Needed 5,000 times a year, this part carries the force of a compact air cylinder from its piston to the user's M10 x 1.25 fitting. All positions run forward from the piston's front face. The piston is 7.2 mm long, with a 7 H7 hole that opens at the back into a 60 degree countersink of 10 mm diameter; nothing may stand out behind it. A greased 12 H7 guide with a lip seal covers 50.3 to 60.6 mm with the rod in, and the rod travels 50.3 mm outward. Mounting screws then reach to 68.3 mm, and the tip must lie within 105 mm. The thread needs 15 mm of usable length for the fitting and a 6 mm lock nut, and the rod must be held from turning while the nut is tightened. Stop blows pull and push with 3.5 kN, indoors.

Stainless 304 resists rust without plating, and the part is turned, then ground where it runs and where it is pressed. At 11.96 mm it has 0.04 mm of play in the guide. The spigot is 7.03 mm, a press fit that seals the piston's hole. Its end is drilled 4 mm and flared into the countersink, ending 0.2 mm below the piston's back. The hollow section has 26 mm², so 3.5 kN gives 133 MPa, under a yield of about 210.

The tip lies at 93.6 mm, with 15 mm of thread behind it. The thread is cut, so it ends in an 8.4 mm relief that clears the nut; there the blow gives 63 MPa. A 30 degree cone leads the lip seal up to the full diameter. Two flats 10 mm apart begin 71.9 mm from the datum, beyond the mounting screws, and take a spanner with the rod in.

The part in CadQuery (millimetres):

```python
"""Rod. X runs rearward, and the piston's front face lies at X = 61.1: a place at X is 61.1 - X forward of that datum."""

from math import radians, tan
import cadquery as cq

STROKE = 50
TRAVEL = STROKE + 0.3  # from stop to stop: the stroke is sold as 50 +1/0
LEAD_ANGLE = 30  # cones that a seal slides over
LEAD = 1 / tan(radians(LEAD_ANGLE))  # their length for each mm of radius
DRILL_POINT = 140
RING_X = 2.1
RING_T = 1.2
COLLAR_X = RING_X + RING_T
COLLAR_LENGTH = 7.5
GUIDE_D = 12  # H7 once coated; the greased rod runs directly in it
PISTON_X = COLLAR_X + COLLAR_LENGTH + TRAVEL
PISTON_LENGTH = 7.2
PISTON_HOLE = 7  # H7
COUNTERSINK_D = 10
COUNTERSINK_ANGLE = 60
FLARE = 1 / tan(radians(COUNTERSINK_ANGLE / 2))  # the countersink's depth for each mm of radius
BORE_DEPTH = PISTON_X + PISTON_LENGTH
ROD_D = GUIDE_D - 0.04
ROD_TIP_X = -32.5
ROD_SHOULDER_X = -15  # here the shoulder's cone has the thread's diameter
THREAD_D = 10
THREAD_LENGTH = 15
THREAD_CHAMFER = 0.9
NECK_D = 8.4  # the thread is cut, not rolled, so it ends in a relief under its root that clears the nut
FLATS = 10
FLATS_END_X = -10.8
SPIGOT_D = PISTON_HOLE + 0.03  # ground within 0.003: 0.012 to 0.033 tight, which presses with 60 MPa or more all round
RIVET_SUNK = 0.2  # the flared end stays under the piston's stop face
RIVET_X = BORE_DEPTH - (COUNTERSINK_D - SPIGOT_D) / 2 * FLARE  # here the flare and its hollow begin
RIVET_HOLLOW = 4  # as drilled
RIVET_MOUTH = 7  # as flared


def half_section(*points):
    """Half the section of a round shape on the X axis, from corners (x, diameter)."""
    return cq.Workplane("XY").polyline([(x, d / 2) for x, d in points]).close()


def drill_tip(d, point=DRILL_POINT):
    """The length of a drill's point."""
    return d / 2 / tan(radians(point / 2))


thread_end = ROD_TIP_X + THREAD_LENGTH
neck_depth = (THREAD_D - NECK_D) / 2
rivet_end = BORE_DEPTH - RIVET_SUNK
rod = half_section(
    (ROD_TIP_X, 0), (ROD_TIP_X, THREAD_D - 2 * THREAD_CHAMFER), (ROD_TIP_X + THREAD_CHAMFER, THREAD_D),
    (thread_end, THREAD_D), (thread_end + neck_depth, NECK_D), (ROD_SHOULDER_X - neck_depth * LEAD, NECK_D),
    (ROD_SHOULDER_X + (ROD_D - THREAD_D) / 2 * LEAD, ROD_D), (PISTON_X, ROD_D), (PISTON_X, SPIGOT_D),
    (RIVET_X, SPIGOT_D), (rivet_end, COUNTERSINK_D - 2 * RIVET_SUNK / FLARE), (rivet_end, 0),
).revolve(360, (0, 0, 0), (1, 0, 0))

# Hollow of the flared end, down to the drill's point
hollow = half_section(
    (RIVET_X - drill_tip(RIVET_HOLLOW), 0), (RIVET_X, RIVET_HOLLOW), (rivet_end, RIVET_MOUTH), (rivet_end, 0),
).revolve(360, (0, 0, 0), (1, 0, 0))
rod = rod.cut(hollow)

# Spanner flats, which run out at 45 degrees
flat = (
    cq.Workplane("XZ")
    .polyline([
        (thread_end, FLATS / 2), (FLATS_END_X, FLATS / 2), (FLATS_END_X + (GUIDE_D - FLATS) / 2, GUIDE_D / 2),
        (thread_end, GUIDE_D / 2),
    ])
    .close()
    .extrude(GUIDE_D / 2, both=True)
)
rod = rod.cut(flat).cut(flat.mirror("XY"))

result = rod
```
